This part is the outer arm of a multi-rotor drone, between a hinge knuckle and a motor mount.

- Datum: the floor of the knuckle's socket; distances run outwards.
- Knuckle socket: 28.1 mm bore, open at 36 mm. Two 4 mm pins enter from the sides at 25 mm.
- A collar with a 28.1 mm bore is bonded on from 36 to 54 mm.
- Mount socket: 28.1 mm bore, from 259 mm to its stop at 313 mm. Two M3 screws enter from the top at 271 and 291 mm.
- The motor's axis is at 355 mm. Thrust is 76 N upwards; a hard landing gives 110 N downwards there.
- Leads run inside with a loose coil, which needs 22 mm clear.
- The motor should rise less than 3 mm at full thrust.
- Knocks in transport, rain.
- 2,400 a year; low mass matters.

A round tube fits both sockets, resists bending in every direction and leaves its middle to the leads. With 28 mm outside and a 0.8 mm wall the clear bore is 26.4 mm.

The hardest section is at the knuckle's mouth. In a hard landing, 110 N × 319 mm on 452 mm³ gives 78 MPa, far below what 7075 bears. Stiffness asks for more than strength does: at 76 N the motor rises about 1.8 mm. A laminate tube would be lighter but dearer.

It is sawn to 312.6 mm, which leaves 0.4 mm at the knuckle's floor for adhesive. The pin holes, 4.1 mm, lie at the sides, where vertical bending stresses them least. Two 3.1 mm holes go through the top wall only and take the tips of the mount's screws, so the mount can't turn.

The part in build123d (millimetres):

```python
"""Branch tube. X runs outwards along its axis, with the floor of the knuckle's socket at x = 86; Z is up."""

import math
from collections import namedtuple
from build123d import *

WHEELBASE = 1500
FORK_R = 425
SPREAD = 60
BRANCH = math.sqrt((WHEELBASE / 2) ** 2 - (FORK_R * math.sin(math.radians(SPREAD))) ** 2) - FORK_R * math.cos(math.radians(SPREAD))
TUBE_D, TUBE_WALL = 28, 0.8
BOND_GAP = 0.4
KNUCKLE_BORE_FROM = 86
NECK_PIN = 111
SOCKET_STOP = -42
KEY_SCREWS = (-84, -64)
DOWN = (0, 0, -1)
RIGHT = (0, -1, 0)
Bore = namedtuple("Bore", "at along d depth tap thread sink ream", defaults=(0, 0, 0, False))


def drill(bores):
    """Drilled, tapped and countersunk holes in the piece that is being built."""
    for b in bores:
        mouth = Plane(b.at, z_dir=b.along)
        add([Solid.make_cylinder(b.d / 2, b.depth, mouth), Solid.make_cone(b.d / 2, 0, 0.3 * b.d, mouth.offset(b.depth))], mode=Mode.SUBTRACT)
        if b.tap:
            add(Solid.make_cylinder(b.tap / 2, b.thread, mouth), mode=Mode.SUBTRACT)
        if b.sink:
            add(Solid.make_cone(b.sink / 2, 0, b.sink / 2, mouth), mode=Mode.SUBTRACT)


def outline(points, r=0, on=Plane.XY):
    with BuildSketch(on) as face:
        Polygon(*points, align=None)
        if r:
            fillet(face.vertices(), r)
    return face.sketch


def lathe(profile, axis=Axis.Z, mode=Mode.ADD):
    """Revolves a profile of (diameter, station) about Z or X."""
    revolve(outline([(d / 2, s) if axis == Axis.Z else (s, d / 2) for d, s in profile], on=Plane.XZ), axis, mode=mode)


TUBE_FROM, TUBE_TO = KNUCKLE_BORE_FROM + BOND_GAP, BRANCH + SOCKET_STOP
TUBE_BORES = [Bore((NECK_PIN, TUBE_D / 2, 0), RIGHT, 4.1, TUBE_D + 1), *(Bore((BRANCH + x, 0, TUBE_D / 2), DOWN, 3.1, 3) for x in KEY_SCREWS)]
d = TUBE_D
wall = TUBE_WALL
start = TUBE_FROM
end = TUBE_TO
bores = TUBE_BORES

with BuildPart() as tube:
    lathe([(d - 2 * wall, start), (d, start), (d, end), (d - 2 * wall, end)], Axis.X)
    drill(bores)

result = tube.part
```
